Eight small solenoid valves sit side by side in a dispensing head, so 4,000 of these a year. The part is the pressure-tight housing in which the plunger runs. z = 0 is the head's underside, positive upwards.

- The valve sits in a 7 mm bore, held up by a plate below z = 0 with 4.4 mm wide slots.
- The coil, 4.3 mm inside, fills the bore from z = 1.5 to 18.5 and must be carried at z = 1.5.
- The plunger is 2.92 mm across and runs between z = -5.3 and 7.2.
- A fixed core of 3.02 mm enters from the top, down to z = 7.2. Its joint with this part, at about z = 12.5, must be tight.
- A sapphire nozzle, 2.51 mm across in its upper 2 mm, has its seat at z = -5.5. Its 1.8 mm front reaches down to z = -9.5.

Pressure is up to 1 bar, and the plunger's spring adds about 0.6 N on the nozzle. The magnetic field must go from core to plunger, not along this wall. Water, reagents and 70 % ethanol flow through.

The wall lies between coil and plunger, so it must be thin and non-magnetic; a magnetic one would lead the field past the gap. I turn it from stainless 316, which also withstands the liquids and can be welded to the core.

The sleeve is 4.2 mm outside and 3 mm inside, a 0.6 mm wall. A flange of 6.96 mm, 1.5 mm thick, centres the valve in its bore, rests on the slotted plate and carries the coil.

The nozzle goes in from the top and presses into a 2.5 mm seat. Below it, a lip with a 2 mm hole lets only the nozzle's front through. Pressure and spring push it onto this lip with about 0.1 x π x 1.25² + 0.6 = 1.1 N, so the press fit need not hold it.

The sleeve ends at z = 12.5, where the core is welded on.

CAD program (OpenSCAD, mm):

```openscad
// Valve body.

$fn = 96;

VALVE_D = 7;
SLEEVE_D = 4.2;
BORE = 3;
NOSE = 7.5;
SLEEVE_TOP = 12.5;
SEAT_Z = -5.5;
NOZZLE_SEAT = 2.5;

r = SLEEVE_D / 2;
flange = VALVE_D / 2 - 0.02;
seat = NOZZLE_SEAT / 2;

// A round piece from its [radius, z] outline.
module turned(profile) {
    rotate_extrude()
        polygon(profile);
}

turned([
    [1, -NOSE],
    [1, -NOSE - 0.5],
    [r - 0.2, -NOSE - 0.5],
    [r, -NOSE - 0.3],
    [r, 0],
    [flange, 0],
    [flange, 1.5],
    [r, 1.5],
    [r, SLEEVE_TOP],
    [BORE / 2, SLEEVE_TOP],
    [BORE / 2, SEAT_Z],
    [seat, SEAT_Z],
    [seat, -NOSE]
]);
```
